An underwater gripper closes one pointed jaw between two prongs. This is the pointed one. Axes: x = 0 at the pivots, jaw toward -x, y = 0 on the centreline.

1. It hangs at (0, 20) on two flanged bushes (6 outside, flange 10 × 0.5) in a gap of 14.3 mm.
2. The prongs leave 14.6 mm between them from x = -81 to -103. Shut on nothing, the tip must pass the centreline, so that thin rope is caught.
3. Open by 44 to 45 degrees, the tip must stand at least 68 mm from the centreline.
4. Opening comes from a pin on y = 0, moving from x = -6.3 to -20.8 with a turning block 7.88 square and 6.4 thick; it pulls with up to 610 N. A 3 mm pin runs 9.7 mm ahead of it.
5. The facing jaw pivots at (0, -20) on equal flanges, and its arm takes half the thickness.
6. Wet, gritty, knocked about. Build 1,000 yearly.

The tip decides the front half. From x = -68 the gripping edge curves inward and ends about 9 mm past the centreline, so nothing thin slips through. At 13 mm thick it has 0.8 mm of room on each side between the prongs. Opened 44 degrees, it stands about 69 mm out.

Behind it, a straight toothed edge leaves a hollow for pipes and handles. The teeth are simply round gaps, 1.7 across at 2.7 pitch, which an end mill can cut.

Two stepped windows take out mass and leave at least 3.5 mm of metal to the tooth gaps.

The drive arm is 6.35 thick and crosses the centreline. Its 8 mm slot at 32 degrees gives 44.6 degrees of swing. Closing pulls on the slot's rear wall, about 6.5 mm thick where the block sits when shut and 3 mm where it sits when open.

It is milled from 6061-T6 plate in two set-ups and hard anodised.

The model, in CadQuery:

```python
"""Single jaw."""

from math import cos, radians, sin
import cadquery as cq

EDGE = 0.3
PIVOT_Y, JAW_T, JAW_ROUND, JAW_BOSS_R = 20, 13, 1, 6
CROWN, HEEL, JAW_FRONT = (-45, 36.1), (-100, 11.3), (-104, -20)
SINGLE_TEETH = [(-20, 3.5), (-68, 10.8), (-83.6, 4.9), (-101, -9.5)]
TOOTH_PITCH, GULLET_D = 2.7, 1.7
WINDOW_R, REBATE_W, REBATE_H, ROOT_R = 2.2, 0.6, 2.5, 3.2
DRIVE_X = -6.3
SHOE_W = 8
SHOE_R = 2
SLOT_ANGLE = 32
SLOT_L = 10.43
SLOT_OVERRUN = 0.5
LEVER_L, LEVER_FRONT, LEVER_BACK, LEVER_R, NAPE = 16.6, 5.4, 4.9, 5, (2.5, 6)
LEVER_BELLY, TOE_R = 2.3, 7  # the wall that opens the jaw swells along the tie pin's path
SLOT_WAY = cq.Vector(sin(radians(SLOT_ANGLE)), -cos(radians(SLOT_ANGLE)))
LAP_Z = 0.15
BUSH_D = 6
BUSH_FLANGE_D = 10
TOE_STEP_Y, TOE_STEP_H = BUSH_FLANGE_D / 2 + 0.3 - PIVOT_Y, 0.6  # the lever's toe passes under the flange of the other jaw's bush


def prism(sketch, z, height):
    """The sketch extruded upwards from z."""
    return cq.Workplane(origin=(0, 0, z)).placeSketch(sketch).extrude(height)


def jaw_back():
    """The back of both jaws: round the pivot, over the crown and down the front."""
    rise = CROWN[1] - PIVOT_Y
    radius = (CROWN[0] ** 2 + rise ** 2 - JAW_BOSS_R ** 2) / (2 * (rise - JAW_BOSS_R))
    shoulder = cq.Vector(0, PIVOT_Y) + cq.Vector(-CROWN[0], radius - rise).normalized() * JAW_BOSS_R
    return (
        cq.Workplane(origin=(0, 0, -JAW_T / 2))
        .moveTo(*JAW_FRONT)
        .lineTo(JAW_BOSS_R, JAW_FRONT[1])
        .lineTo(JAW_BOSS_R, PIVOT_Y)
        .tangentArcPoint((shoulder.x, shoulder.y), relative=False)
        .tangentArcPoint(CROWN, relative=False)
        .tangentArcPoint(HEEL, relative=False)
        .close()
        .extrude(JAW_T)
        .edges(cq.NearestToPointSelector((*HEEL, 0)))
        .fillet(3)
        .faces("|Z")
        .edges()
        .fillet(JAW_ROUND)
    )


def jaw_mouth():
    """All that lies behind a jaw's gripping edge and the lever that crosses the centre line."""
    back, start = cq.Vector(-SLOT_WAY.y, SLOT_WAY.x), cq.Vector(DRIVE_X, 0)
    toe, heel = (start + SLOT_WAY * LEVER_L + back * s for s in (-LEVER_FRONT, LEVER_BACK))
    teeth = SINGLE_TEETH
    armpit = toe + SLOT_WAY * ((teeth[0][1] - toe.y) / SLOT_WAY.y)
    belly = (armpit + toe) * 0.5 - back * LEVER_BELLY
    sketch = (
        cq.Sketch()
        .segment(cq.Vector(*teeth[0]), armpit)
        .arc(belly, toe)
        .segment(heel)
        .segment(NAPE)  # the lever's straight back
        .segment((10, 21))
        .segment((10, 45))
        .segment((-110, 45))
        .segment((-110, 1))
        .segment(teeth[3])
        .arc(teeth[2], teeth[1])
        .close()
        .assemble()
    )
    for corner, radius in (
        (toe, TOE_R),
        (heel, LEVER_R),
        (armpit, ROOT_R),
        (cq.Vector(*NAPE), ROOT_R),
    ):
        sketch = sketch.reset().vertices(cq.NearestToPointSelector(corner.toTuple())).fillet(radius)
    return (
        prism(sketch.reset(), -JAW_T, 2 * JAW_T)
        .edges(cq.NearestToPointSelector((*teeth[-1], 0)))
        .fillet(1)
    )


def jaw_lap():
    """Where half the thickness is left free for the other jaw's lever."""
    return (
        cq.Sketch()
        .arc((-13.2, 5.2), (-10.2, 11), (-2, 15.7))
        .segment((12, 16.8))
        .segment((12, -20))
        .segment((-24, -20))
        .segment((-24, -6))
        .close()
        .assemble()
    )


def jaw_slot():
    start, end = -SLOT_OVERRUN, SLOT_L + SLOT_OVERRUN
    centre = cq.Vector(DRIVE_X, 0) + SLOT_WAY * ((start + end) / 2)
    return (
        cq.Sketch()
        .push([(centre.x, centre.y)])
        .rect(end - start + SHOE_W, SHOE_W, SLOT_ANGLE - 90)
        .reset()
        .vertices()
        .fillet(SHOE_R)
        .reset()
    )


def jaw_rebates():
    """The windows as they open in both faces; a step makes each narrower in the middle."""
    rear = (
        cq.Sketch()
        .arc((-10, 24.8), (-30, 29.9), (-50, 31))
        .segment((-52, 12.9))
        .segment((-17.8, 7.9))
        .arc((-14.5, 13.2), (-10, 17.5))
        .close()
        .assemble()
    )
    front = (
        cq.Sketch()
        .arc((-55, 30.2), (-76, 23.1), (-96.8, 7.6))
        .segment((-94, 4.4))
        .arc((-82, 11.6), (-68, 15.4))
        .segment((-57, 13.8))
        .close()
        .assemble()
    )
    return [rebate.reset().vertices().fillet(WINDOW_R).reset() for rebate in (rear, front)]


def jaw_window(rebate):
    """The narrower opening within a rebate."""
    return cq.Sketch().face(rebate.copy().wires().val().offset2D(-REBATE_W)[0])


def gullets(points, first, count):
    """Centres of the round gaps between the teeth, along a straight or curved edge."""
    ends = [cq.Vector(*p) for p in points]
    edge = cq.Edge.makeLine(*ends) if len(ends) == 2 else cq.Edge.makeThreePointArc(*ends)
    return [edge.positionAt((first + k * TOOTH_PITCH) / edge.Length()).toTuple()[:2] for k in range(count)]


SINGLE_GULLETS = gullets(SINGLE_TEETH[:2], 1.7, 18) + gullets(SINGLE_TEETH[1:], 1.8, 13)

part = jaw_back()
for rebate in jaw_rebates():
    part = part.cut(prism(jaw_window(rebate), -JAW_T, 2 * JAW_T))
    for side in (1, -1):
        part = part.cut(prism(rebate, side * JAW_T / 2 - REBATE_H, 2 * REBATE_H))
part = part.intersect(jaw_mouth())
part = part.cut(prism(jaw_lap(), LAP_Z - JAW_T, JAW_T))
part = part.cut(prism(jaw_slot(), -JAW_T, 2 * JAW_T))
part = part.cut(
    cq.Workplane(origin=(0, TOE_STEP_Y - BUSH_FLANGE_D, JAW_T / 2))
    .box(BUSH_FLANGE_D, BUSH_FLANGE_D, 2 * TOE_STEP_H, centered=(True, False, True))
)
part = part.cut(
    cq.Workplane(origin=(0, 0, -JAW_T))
    .pushPoints(SINGLE_GULLETS)
    .circle(GULLET_D / 2)
    .extrude(2 * JAW_T)
)
part = part.cut(cq.Workplane(origin=(0, PIVOT_Y, -JAW_T)).circle(BUSH_D / 2).extrude(2 * JAW_T))

# The chamfers in the mouths of the pivot hole
part = (
    part.edges("%CIRCLE")
    .edges(
        cq.selectors.BoxSelector(
            (-BUSH_D / 2 - 0.5, PIVOT_Y - BUSH_D / 2 - 0.5, -JAW_T),
            (BUSH_D / 2 + 0.5, PIVOT_Y + BUSH_D / 2 + 0.5, JAW_T),
            boundingbox=True,
        )
    )
    .chamfer(EDGE)
)

result = part
```
